- Job: the point where a crane-hung glass lifter hangs from its shackle.
- Datum: the middle of the lifter's top bar, on its upper face. The bar is steel tube, 75 mm front to back and 50 mm high, with 7 mm corner radii.
- The shackle's pin is 20 mm thick, with 30 mm between the eyes. The eyes are 46 mm across.
- The pin needs three places, all 46 mm above the datum: 60 and 16 mm in front, and 50 mm behind. The operator picks one to set how the load hangs.
- Load: 455 kg in all, 4.5 kN, at any of the three places. The lifter may lean while it hangs.
- Indoors, damp, with glass grit.
- 60 a year.

Two of the three pin places lie outside the 75 mm bar, so the lug has to carry an offset load: 4.5 kN x 60 mm = 270 N m at the front. I make it one upright plate that straddles the bar, with toes reaching 42 mm down both sides. Welds on the top and the sides then take that moment as a couple, not by peeling a single seam.

Laser-cut S355 suits 60 flat plates a year and welds well. The notch is 76 mm wide, 0.5 mm clear of the raw tube on each side, and its 6 mm corners clear the tube's 7 mm radii.

At 12 mm the plate leaves 9 mm on each side between the shackle's eyes, and the pin's pressure is 4,460 / (20 x 12) = 19 MPa. The holes are 21 mm. The least metal round them is 12.8 mm, above and behind the rear hole, where shear stays under 15 MPa.

The part in CadQuery (millimetres):

```python
"""Lug. It straddles the top bar. Its x runs from the bar's front to its back, its y up; the origin is level with the holes, 46 above the bar.

HANGER_TOP, LUG_Z, LUG_TOP and LUG_TOE are heights above the lifter's tilt axis.
"""

import cadquery as cq

RAW_GAP = 0.5
TUBE_D = 75
TUBE_R = 7
HANGER_TOP = 579
LUG_T, LUG_Z, LUG_HOLE = 12, 625, 21
LUG_HOLES = (-60, -16, 50)  # the hook's place sets how the pane hangs: the rear hole is for a heavy pane upright
LUG_FRONT, LUG_BACK, LUG_TOP, LUG_TOE = -92, 76, 658, 537

top, bar, toe, jaw = LUG_TOP - LUG_Z, HANGER_TOP - LUG_Z, LUG_TOE - LUG_Z, TUBE_D / 2 + RAW_GAP
outline = [(-jaw, bar), (jaw, bar), (jaw, toe), (jaw + 5, toe), (LUG_BACK, -25), (LUG_BACK, 7), (LUG_BACK - 26, top),
           (LUG_FRONT + 20, top), (LUG_FRONT, top - 16), (LUG_FRONT, bar), (-jaw - 5, toe), (-jaw, toe)]

result = (
    cq.Workplane("XY")
    .polyline(outline).close()
    .extrude(LUG_T)
    .edges("|Z").filter(lambda e: abs(e.Center().x) > jaw + 6)
    .fillet(5)
    .edges("|Z").filter(lambda e: abs(e.Center().y - bar) < 1e-3 and abs(e.Center().x) < jaw + 1)
    .fillet(TUBE_R - 1)
    .faces(">Z").workplane(origin=(0, 0, 0))
    .pushPoints([(y, 0) for y in LUG_HOLES])
    .hole(LUG_HOLE)
)
```
